Two riders of up to 90 kg each share a bench that can be pulled off by hand to reach what lies below. Its cushion sits in a thin plastic tray that can't carry them alone, because the tray bridges two cross bars 350 mm apart. Design the stiff layer inside the tray, under the foam.

Take the tray's centre as datum. Its floor is flat over 458 mm fore and aft and 1,014 mm across, with corner radii of about 37 mm. The bars run across, 202 mm ahead of the centre and 148 mm behind it. On each bar, 470 mm to both sides, a ball stud holds the bench by a rubber snap socket. The socket has a 20.2 mm rubber body, which must be gripped by your part, and a 28 mm collar that lies on your part's upper face. Allow for jolts of 3 g and some damp. 4,000 a year.

The part is a short, wide bridge, and plywood is light and stiff for that. It is 12 mm thick and routed to shape.

Take one rider's 883 N at mid-span, carried by 400 mm of the board's width: 883 x 350 / 4 = 77 Nm on 9,600 mm³, or 8 MPa. A 3 g jolt makes 24 MPa, and good birch plywood bears 30 MPa or more. The tray's own floor helps a little.

The outline is 452 x 1,008 mm with 34 mm corners. It stays 3 mm inside the flat of the tray's floor, so the board lies down fully and doesn't ride up on the rounded edge.

Four 20 mm holes, at the studs' places, hold the rubber sockets. The pull that frees the bench then goes into wood and not into the thin tray.

Damp creeps into plywood by its bare edges, and an indoor glue lets go there in time. Split at mid-thickness, the board would be two loose 6 mm layers with half the strength, and a 3 g jolt would make 48 MPa in them, well over the 30 MPa. So the plywood is ordered with weatherproof phenolic glue, and its cut edges and the four holes are varnished, and left to dry, before the sockets go in. The varnish narrows the holes by about 0.1 mm, which the rubber takes up.

The model, in OpenSCAD:

```openscad
// Seat board. It spans the two cross bars, and holds the rubber sockets.

$fn = 96;

SIDES = [-1, 1];

SEAT_X = [885, 1235];
SEAT_BOARD_T = 12;
CATCH_D = 20;
TRAY_X = 1087;
TRAY_PLAN = [2 * 242, 2 * 520];
TRAY_R = 50;
INSET = 16;
SEAT_SCREW_Y = 470;
TRAY_HOLES = [for (s = SIDES, x = SEAT_X) [x - TRAY_X, s * SEAT_SCREW_Y]];

eps = 0.1;

// Birch plywood with phenolic glue; the cut edges and holes are varnished
difference() {
    linear_extrude(height = SEAT_BOARD_T)
        offset(r = TRAY_R - INSET)
            square([TRAY_PLAN[0] - 2 * TRAY_R, TRAY_PLAN[1] - 2 * TRAY_R], center = true);

    for (p = TRAY_HOLES)
        translate([p[0], p[1], -eps])
            cylinder(d = CATCH_D, h = SEAT_BOARD_T + 2 * eps);
}
```
